A control link on a drone's rotor rocks once a turn, up to 5,200 times a minute, by about 10° each way. It needs a journal fixed to the rotor's aluminium yoke.

Measure from the yoke's flat face, which has an M2 thread square to it. The link is 4 mm thick and lies from 1.1 to 5.1 mm off the face. It has a polymer liner through its full thickness, 3 mm bore and 4.5 outside. An M2 cap screw, with a head 3.8 mm across, comes from the link's side and holds everything with about 400 N.

The link must rock freely with the screw tight, and must not touch the yoke. It carries up to 30 N across the journal. Rain gets in. Two per drone, so 200 a year.

Screwing down on the link would jam it, so the screw clamps a steel sleeve and the link rocks on that. I turn it from 303 stainless, which gives the liner a smooth journal and resists rust.

The journal is 2.96 mm across for 0.04 mm of play, and 4.1 mm long, 0.1 longer than the liner. A collar of 4 mm diameter and 1.05 mm length holds the link off the yoke and stops the liner at one end; the screw's head stops it at the other.

The 2.1 mm bore passes the screw and leaves 0.43 mm of wall. Under the head, inside the edge's chamfer, 2.5 mm² remain, so 400 N gives 160 MPa, which the steel stands. The liner sees 30 / (3 · 4) = 2.5 MPa. Journal and bore are cut in one chucking, so they run true.

The part in build123d (millimetres):

```python
"""Pitch bush."""

import math
from build123d import *

EAR_FROM = 3.1
PITCH_ARM_T = 4
PITCH_LINER = (3, 4.5)


def broken(corners):
    """A closed outline; a corner with a third number is chamfered by it."""
    points = []
    for k, c in enumerate(corners):
        for n in (corners[k - 1], corners[(k + 1) % len(corners)]) if len(c) > 2 else ():
            f = c[2] / math.dist(c[:2], n[:2])
            points.append((c[0] + (n[0] - c[0]) * f, c[1] + (n[1] - c[1]) * f))
        points += [c] * (len(c) == 2)
    return points


def section(corners):
    """The half section (radius, height) of a turned piece."""
    with BuildSketch(Plane.XZ) as half:
        Polygon(*broken(corners), align=None)
    return half.sketch


BUSH_L, BUSH_BORE, BUSH_COLLAR, BUSH_JOURNAL = EAR_FROM + PITCH_ARM_T / 2 + 0.05, 2.1, 4, PITCH_LINER[0] - 0.04
BUSH_STEP = BUSH_L - PITCH_ARM_T - 0.1
PITCH_BUSH_SECTION = [(BUSH_BORE / 2, 0), (BUSH_COLLAR / 2, 0), (BUSH_COLLAR / 2, BUSH_STEP), (BUSH_JOURNAL / 2, BUSH_STEP), (BUSH_JOURNAL / 2, BUSH_L, 0.1),
                      (BUSH_BORE / 2, BUSH_L)]

with BuildPart() as bush:
    revolve(section(PITCH_BUSH_SECTION), Axis.Z)

result = bush.part
```
